- In a robot joint, clamps a ball bearing on a hollow tube and carries a magnetic encoder ring.
- Datum: the bearing's upper face and the tube's axis.
- Tube: 29.98 mm across; M30 × 1 thread from about 3 mm above the datum, end at 9 mm.
- Bearing: inner ring 30 to 32.2 mm across; outer ring starts at 34.8 mm; the seal between lies 0.4 mm down.
- A motor shaft turns round the nut at up to 2,420 rpm. Its recess is 37 mm across, up to 6 mm above the datum.
- Encoder ring: bore 33, outside 43, 2 mm thick, upper face at 9 mm; glued on. It must run true and undisturbed magnetically. A reader, 17.3 mm or more from the axis, stands 0.8 mm above it.
- Tightened from above with a key, with thread lock. Clean, dry space.
- 600 a year.

The ring's running truth matters more than the clamping force. A thread alone centres poorly, so the lower 4.5 mm of the bore is a plain 30 mm pilot on the tube, with 6 mm of M30 × 1 above it. Aluminium does not disturb the magnetic ring, and all the round surfaces come off one lathe.

A foot 33 mm across and 0.6 mm high presses on the bearing's inner ring and stays clear of the outer one. The body is 36 mm across, 0.5 mm a side from the turning shaft.

The encoder ring sits on a 32.98 mm seat against a shoulder 7 mm up, so its face comes to 9 mm. The nut's nose stands 1.5 mm higher, inside the reader's edge, and a 3 mm slot milled across it takes the key without touching the ring.

CAD program (CadQuery, mm):

```python
"""Large encoder nut. Clamps the tail bearing on the cable tube and carries the output encoder ring; unscrewed, it frees the tube.
The bearing's upper face, the brief's datum, lies at z = 35.7; z points up."""

import cadquery as cq

REGISTER = 0.02  # play of the encoder ring on its seat
TAIL_W = 4
TAIL_DEEP = 10
NUT_NOSE, NUT_SLOT, ENCODER_T = 1.5, 3, 2  # the nut that carries the output encoder ring
PLATE_T = 8.5
OVER_BRAKE = 12
READER_T = 3
READ_GAP = 0.8
CHAMFER = 0.2

d, floor = 149.5, -33
stack, coil, tail = 25, 6, (30, 37)
brake_t = 20

# levels along the joint's axis
stack_z = floor + 1 + coil
case_end = stack_z + stack + coil + 3
plate_top = case_end + PLATE_T
board_z = plate_top + brake_t + OVER_BRAKE
ring_top = board_z - READER_T - READ_GAP
shaft_end = ring_top - 3  # the shaft's end carries the motor encoder ring
tail_z = shaft_end - TAIL_DEEP

# The encoder nut's foot on the tail bearing, and its top.
foot, top = tail_z + TAIL_W, ring_top + NUT_NOSE
shoulder = ring_top - ENCODER_T
bore, body = tail[0] / 2, tail[1] / 2 - 0.5
seat = bore + 1.5 - REGISTER / 2

nut = (
    cq.Workplane("XZ")
    .polyline([
        (bore + CHAMFER, foot),
        (bore + 1.5, foot),
        (bore + 1.5, foot + 0.6),
        (body, foot + 0.6),
        (body, shoulder - CHAMFER),
        (body - CHAMFER, shoulder),
        (seat, shoulder),
        (seat, top - CHAMFER),
        (seat - CHAMFER, top),
        (bore, top),
        (bore, foot + CHAMFER),
    ])
    .close()
    .revolve(360, (0, 0, 0), (0, 1, 0))
)

# for the key
slot = (
    cq.Workplane("XY", origin=(0, 0, ring_top))
    .rect(d, NUT_SLOT)
    .extrude(board_z - ring_top)
)

result = nut.cut(slot)
```
